- Upright plate of a tower at each end of a book. The two towers are mirror images; 120 plates a year.
- Datum: the tower's centre line, at the top of its guide blocks. Positions are sideways/up in mm.
- Two side plates, 6 mm thick, stand square against its outer face with inner faces at ±16, from height 0 to 263. They carry a clamp.
- A guide rail for an air nozzle lies on the same face: 226 mm long, M3 holes every 25 mm, centred at 232/22 and rising outward at 35 degrees.
- A spring plunger holds the nozzle where it is set. Its 3.5 mm tip presses on the same face with 45 N and slides on it from 286/94 to 184/23, 28 mm above the rail's centre line. That track must stay whole and flat.
- The nut of an 8 mm lead screw sits at 52/15, with two M3 screws on a 16 mm circle.
- One tower also carries a cover, screwed at ±36/136 and ±36/181.
- A person may push the tower with 100 N at height 391, square to this plate.

Three jobs lie in one plane: the clamp's column, the nozzle's rail and the drive nut. One flat plate holds them in line without any joint between them. It is 6 mm aluminium 6061, laser cut, then drilled and tapped.

The column is 84 mm wide and takes the side plates' edges with four M3 screws each, up to near their tops. Plate and side plates together make a channel, which resists the 100 N push far better than a flat sheet. To one side an arm follows the rail's 35 degree slope, so the rail is backed along its full length.

The mirror-image towers need no second part. Every hole goes right through, the rail's threads included, so the same plate serves the other end with its other face outward.

A window between column and arm saves about 80 g where little force passes.

CAD program (build123d, mm):

```python
"""Gantry plate. Here z counts from the floor: the brief's height 0 is z = CARRIAGE_Z = 169. The outer face lies at y = 0."""

from math import cos, radians, sin
from build123d import *

RIGHT = (1, 0, 0)
REAR = (0, 1, 0)
SIDES = (1, -1)
ALONG = Rot(-90, 0, 0)  # lays the axis of a round piece along the book's spine
HALF_TURN = Rot(0, 0, 180)
CLEAR = {2.5: 2.9, 3: 3.4, 4: 4.5, 5: 5.5, 6: 6.6, 10: 11}
RAIL_PITCH = 25
RAIL_SEAT = 3.5
GUIDE_H = 13
BLOCK_PAIR = 46
SPINE_Y = -110
V_ANGLE = 110
SLOPE = (180 - V_ANGLE) / 2
BED_Z = 150
BED_T = 6
BED_TOP = BED_Z + BED_T
CARRIAGE_Z = BED_TOP + GUIDE_H
GANTRY_Y = 235
GANTRY_T = 6
GANTRY = [(-42, CARRIAGE_Z, 3), (90, CARRIAGE_Z, 10), (138, 110, 8), (348, 257, 8), (332, 291, 5), (300, 291, 5), (285, 268, 10), (42, 268, 10), (42, 432, 4), (-42, 432, 4)]
FORMAT_X = 52
FORMAT_Z = 184
CLAMP_X = 16
CLAMP_CHEEK_T = 6
CLAMP_BOLTS = (185, 285, 355, 422)
TOWER_SCREWS = [(x, z) for x in (-36, 36) for z in (305, 350)]
CRANK = 30
CRANK_X = 204
CRANK_KNEE = 450
CRANK_GAP = 1
SEPARATOR_BLOCK_AT = (40, 228)
SEPARATOR_RAIL_L = 226
SEPARATOR_SET = 125


def spot(x, y, z, way):
    """The place of a screw: the middle of the face that its head bears on, and the way that its head looks."""
    return Location(Plane((x, y, z), z_dir=way))


def sunk(places, depth):
    return [p * Pos(0, 0, -depth) for p in places]


def each(frames, places):
    return [f * p for f in frames for p in places]


def ring(d, count, start=0):
    return [(d / 2 * cos(radians(start + 360 * k / count)), d / 2 * sin(radians(start + 360 * k / count))) for k in range(count)]


def on_top(points, z=0):
    return [Pos(x, y, z) for x, y in points]


def rail_holes(length):
    count = int((length - 20) // RAIL_PITCH) + 1
    return [(k - (count - 1) / 2) * RAIL_PITCH for k in range(count)]


def rail_screws(length, *which):
    return [Pos(rail_holes(length)[k], 0, RAIL_SEAT) for k in which]


SPINE = Pos(0, SPINE_Y, 0)
TOWERS = [SPINE * Pos(0, -GANTRY_Y, 0), SPINE * HALF_TURN * Pos(0, -GANTRY_Y, 0)]  # front, rear
GANTRIES = [TOWERS[0], SPINE * Pos(0, GANTRY_Y - GANTRY_T, 0)]
CRANKS = [Pos(CRANK_X, 0, CRANK_KNEE) * t * Pos(0, -CRANK / 2 - CRANK_GAP, 0) for t in TOWERS]
CRANK_TUBES = [Pos(c.position) for c in CRANKS]
CRANK_SLOPE = Rot(0, 180 - SLOPE, 0)  # the nozzle stands on a cranked tube, whose long leg is square to the rail
CRANK_LEGS = each(CRANK_TUBES, [CRANK_SLOPE])
FORMAT_NUT = Pos(0, 0, FORMAT_Z) * ALONG
SEPARATOR_GUIDES = [leg * Plane((SEPARATOR_BLOCK_AT[0], s * (CRANK / 2 + CRANK_GAP), SEPARATOR_BLOCK_AT[1]), x_dir=RIGHT, z_dir=(0, -s, 0)).location for leg, s in zip(CRANK_LEGS, SIDES)]
SEPARATOR_RAILS = [g * Pos((BLOCK_PAIR + SEPARATOR_SET) / 2, 0, 0) for g in SEPARATOR_GUIDES]
FORMAT_NUT_SCREWS = each([FORMAT_NUT], on_top(ring(16, 2), GANTRY_T))
CLAMP_CHEEK_SCREWS = {s: [spot(s * (CLAMP_X + CLAMP_CHEEK_T / 2), GANTRY_T, z, REAR) for z in CLAMP_BOLTS] for s in SIDES}
COVER_SCREWS = [spot(x, GANTRY_T, z, REAR) for x, z in TOWER_SCREWS]
SEPARATOR_RAIL_SCREWS = [each([rail], rail_screws(SEPARATOR_RAIL_L, 0, 2, 7, 8)) for rail in SEPARATOR_RAILS]


def xz(y):
    """A sketch plane across the spine; a negative extrusion runs toward the rear."""
    return Plane.XZ.offset(-y)


def outline(corners):
    """A polygon; a third number at a corner is its radius."""
    face = Face(Wire.make_polygon([c[:2] for c in corners]))
    for c in corners:
        if len(c) > 2 and c[2]:
            face = face.fillet_2d(c[2], [face.vertices().sort_by_distance(c[:2])[0]])
    return face


def boss(d, z0, z1, places=(Location(),), mode=Mode.ADD):
    add([Solid.make_cylinder(d / 2, z1 - z0, Plane((0, 0, z0))).moved(p) for p in places], mode=mode)


def drill(places, d, depth):
    """Holes from each place down into the work."""
    boss(d, -depth, 0, places, Mode.SUBTRACT)


with BuildPart() as plate:
    with BuildSketch(xz(0)):
        add(outline(GANTRY))
        add(outline([(100, 190, 8), (140, 190, 8), (225, 250, 5), (100, 250, 8)]), mode=Mode.SUBTRACT)
    extrude(amount=-GANTRY_T)
    nut = Pos(FORMAT_X, 0, 0)
    drill([nut * FORMAT_NUT * Pos(0, 0, GANTRY_T)], 9, GANTRY_T)
    drill(each([nut], FORMAT_NUT_SCREWS) + COVER_SCREWS + CLAMP_CHEEK_SCREWS[1] + CLAMP_CHEEK_SCREWS[-1], CLEAR[3], GANTRY_T)
    drill(each([GANTRIES[0].inverse()], sunk(SEPARATOR_RAIL_SCREWS[0], RAIL_SEAT)), 3, GANTRY_T)

result = plate.part
```
